A circuit board that reads a robot's six position sensors rides on its turning column and needs a dry, screened home. Positions are from the middle of the box's underside.

- Column: four pads with M6 threads, at ±55 across and ±72 along.
- Board: 96 × 150 mm, four M3 holes at ±43 and ±55, and room for solder and screws beneath.
- Seven screened cables of 8 mm, each through an M16×1.5 gland whose nut is 22 mm over its corners. They all leave on one long side, toward a motor some 80 mm away.
- A separate lid with a 2 mm flat gasket, taken off for service.
- Water jets (IP65), vibration, 45 °C.

Five hundred are needed each year.

The screens need metal all round, and the glands need a wall that takes threads. A sand casting in A356 gives both, with posts and pillars in one piece. Folded sheet would need a nut behind each gland and welded corners.

Seven glands at 24 mm pitch take 144 mm between the outer two. That sets the 200 mm length, because the row has to fit between the corner pillars. The width is 160 mm. The gland wall is 6 mm, spot-faced to 4.5, which is three turns of thread. The spot-faces are 23 mm across: at 22 mm they would be no wider than the nuts over their corners, and a nut could jam before it seats and seals. At 24 mm pitch that still leaves 1 mm between them.

The pillars are 16 mm square and take the lid's M4 screws outside the inner room, so water at a screw doesn't reach the board.

The board stands 20 mm up on four posts, clear of the 8 mm floor. The M6 fixing screws lie just beside it and can be reached with the board in place. Their 6.6 mm holes open into the dry room, though: water from a jet can creep between pad and underside and up past a bare screw, and the box would miss IP65. So a bonded seal, 6.7 × 11 × 1 mm, goes under each head; the 12 mm seats have room for it. The glands sit at 41 mm, above the board, so the cables come down onto it. The box is 55 mm high.

The model, in build123d:

```python
"""Resolver box."""

import math
from collections import namedtuple
from functools import cache
from build123d import *

BASE = Location()
X, Y, Z = Vector(1, 0, 0), Vector(0, 1, 0), Vector(0, 0, 1)
STOCK = 2
LEAD_IN = 0.5  # chamfer on seats and shaft ends
SEAL_LEAD = 1.2  # on the radius, at 30 degrees, where an O-ring enters a bore
PITCH = {3: 0.5, 4: 0.7, 5: 0.8, 6: 1, 8: 1.25, 10: 1.5, 12: 1.75, 16: 2, 20: 2.5}
CLEAR = {3: 3.4, 4: 4.5, 5: 5.5, 6: 6.6, 8: 9, 10: 11, 12: 13.5, 16: 17.5, 20: 22, 24: 26}
Seat = namedtuple("Seat", "at axis d high hole kind span", defaults=(0, "face", None))
Hole = namedtuple("Hole", "at along d depth pitch reamed", defaults=(0, False))


def facing(at, z, x=None):
    """A place whose z points along z."""
    z = Vector(z).normalized()
    return Location(Plane(Vector(at), x_dir=x or (Y if abs(z.X) > 0.9 else X - z * z.X), z_dir=z))


def rod(r, a, b):
    a, b = Vector(a), Vector(b)
    return Solid.make_cylinder(r, (b - a).length, Plane(facing(a, b - a)))


def cone(r0, r1, a, b):
    a, b = Vector(a), Vector(b)
    return Solid.make_cone(r0, r1, (b - a).length, Plane(facing(a, b - a)))


def outline(corners, place=Location()):
    """A closed outline through corners (u, v) or (u, v, radius), in the x-y plane of a place."""
    points, spans = [Vector(c[0], c[1]) for c in corners], []
    for k, p in enumerate(points):
        r = corners[k][2] if len(corners[k]) > 2 else 0
        a, b = (points[k - 1] - p).normalized(), (points[(k + 1) % len(points)] - p).normalized()
        half = math.radians(a.get_angle(b)) / 2
        spans.append((p + a * (r / math.tan(half)), p + (a + b).normalized() * (r / math.sin(half) - r), p + b * (r / math.tan(half))) if r else (p,))
    edges = []
    for span, following in zip(spans, spans[1:] + spans[:1]):
        edges += [Edge.make_three_point_arc(*span)] if len(span) > 1 else []
        edges += [Edge.make_line(span[-1], following[0])] if (span[-1] - following[0]).length > 1e-6 else []
    return Wire(edges).moved(place)


def rectangle(u0, u1, v0, v1, r=0):
    return [(u0, v0, r), (u1, v0, r), (u1, v1, r), (u0, v1, r)]


def prism(corners, place, high):
    return Solid.extrude(Face(outline(corners, place)), Plane(place).z_dir * high)


def spun(corners, place=Location()):
    """The solid of a half section (r, z), turned about the z of a place."""
    return Solid.revolve(Face(outline(corners, place * Rot(90, 0, 0))), 360, Axis(place.position, Plane(place).z_dir))


def oblong(at, axis, d, high, span=None):
    if not span:
        return rod(d / 2, at, Vector(at) + axis * high)
    half = Vector(span).length / 2 + d / 2
    return prism(rectangle(-half, half, -d / 2, d / 2, d / 2), facing(at, axis, Vector(span).normalized()), high)


def lead_in(kind):
    """How wide and how deep the chamfer of a seat is."""
    return (SEAL_LEAD, SEAL_LEAD * math.sqrt(3)) if kind == "seal" else (LEAD_IN, LEAD_IN)


def milled(seats):
    cuts = []
    for s in seats:
        r, top, (wide, deep) = s.d / 2, s.high + STOCK + 1, lead_in(s.kind)
        mouth = [(0, 0), (r, 0), (r, s.high - deep), (r + wide, s.high), (r + wide, top), (0, top)]
        cuts.append(spun(mouth, facing(s.at, s.axis)) if s.kind in ("fit", "seal") else oblong(s.at, s.axis, s.d, top, s.span))
    return cuts


def tapped(points, along, d, depth, pitch=None):
    return [Hole(Vector(p), along, d, depth, pitch or PITCH[d]) for p in points]


def plain(points, along, d, depth, reamed=False):
    return [Hole(Vector(p), along, d, depth, 0, reamed) for p in points]


def tap_drill(hole):
    return round(hole.d - hole.pitch + 0.01, 1) if hole.d <= 13 else round((hole.d - hole.pitch) * 4) / 4


def drilled(holes):
    cuts = []
    for h in holes:
        r, core, end = h.d / 2, tap_drill(h) / 2, h.depth + 3 * h.pitch
        section = [(0, -0.1), (r, -0.1), (r, h.depth), (core, h.depth), (core, end), (0, end + 0.6 * core)] if h.pitch else [(0, -0.1), (r, -0.1), (r, end), (0, end + 0.6 * r)]
        cuts.append(spun(section, facing(h.at, h.along)))
    return cuts


QUARTERS = [(1, 1), (-1, 1), (-1, -1), (1, -1)]


def on(place, points, z=0):
    return [(place * Pos(u, v, z)).position for u, v in points]


def centred(size, r):
    return rectangle(-size[0] / 2, size[0] / 2, -size[1] / 2, size[1] / 2, r)


RDC_FEET = [(u, v) for u in (-55, 55) for v in (-72, 72)]
RDC_SIZE = (160, 200, 55)
RDC_WALL = 5
RDC_FLOOR = 8
BOARD_Z = 20
RDC_LID_SCREWS = [(u, v) for u in (-70, 70) for v in (-90, 90)]
BOARD_SCREWS = [(u, v) for u in (-43, 43) for v in (-55, 55)]
GLANDS = [facing((RDC_SIZE[0] / 2 - 1.5, 24 * k, 41), X, Y) for k in range(-3, 4)]
RDC_SEATS = [
    Seat((0, 0, 0), -Z, 230, 1, 0, "face", Y * 60),
    Seat((0, 0, RDC_SIZE[2]), Z, 230, 1, 0, "face", Y * 60),
    *[Seat(p, Z, 12, 2, 0, "bore") for p in on(BASE, RDC_FEET, RDC_FLOOR - 2)],  # with room for a bonded seal under each head
    *[Seat(p, Z, 12, 2, 0, "bore") for p in on(BASE, BOARD_SCREWS, BOARD_Z)],
    *[Seat(g.position, X, 23, 1.5, 0, "bore") for g in GLANDS],  # the nuts are 22 over their corners
]
RDC_HOLES = [*plain(on(BASE, RDC_FEET), Z, CLEAR[6], RDC_FLOOR), *tapped(on(BASE, BOARD_SCREWS, BOARD_Z), -Z, 3, 8), *tapped(on(BASE, RDC_LID_SCREWS, RDC_SIZE[2]), -Z, 4, 12), *tapped([g.position for g in GLANDS], -X, 16, 9, 1.5)]


def rdc_room(place, high):
    """Between the four pillars, with its floor rounded."""
    (x, y), pillar = (RDC_SIZE[0] / 2, RDC_SIZE[1] / 2), 16
    quarter = [(x - RDC_WALL - 1, y - pillar, 3), (x - pillar, y - pillar, 5), (x - pillar, y - RDC_WALL, 3)]
    room = prism([c for sx, sy in QUARTERS for c in [(sx * u, sy * v, r) for u, v, r in quarter][:: sx * sy]], BASE, high)
    return room.fillet(2.5, room.edges().group_by(Axis.Z)[0]).moved(place)


@cache
def rdc_casting():
    with BuildPart() as box:
        add(prism(centred(RDC_SIZE, 6), Pos(0, 0, -STOCK), RDC_SIZE[2] + 2 * STOCK))
        add(rdc_room(Pos(0, 0, RDC_FLOOR), RDC_SIZE[2]), mode=Mode.SUBTRACT)
        add([cone(6.5, 4.5, p, p + Z * (BOARD_Z + STOCK - RDC_FLOOR)) for p in on(BASE, BOARD_SCREWS, RDC_FLOOR)])
    return box.part


casting = rdc_casting()
seats = RDC_SEATS
holes = RDC_HOLES

with BuildPart() as piece:
    add(casting)
    add(milled(seats), mode=Mode.SUBTRACT)
    add(drilled(holes), mode=Mode.SUBTRACT)

result = piece.part
```
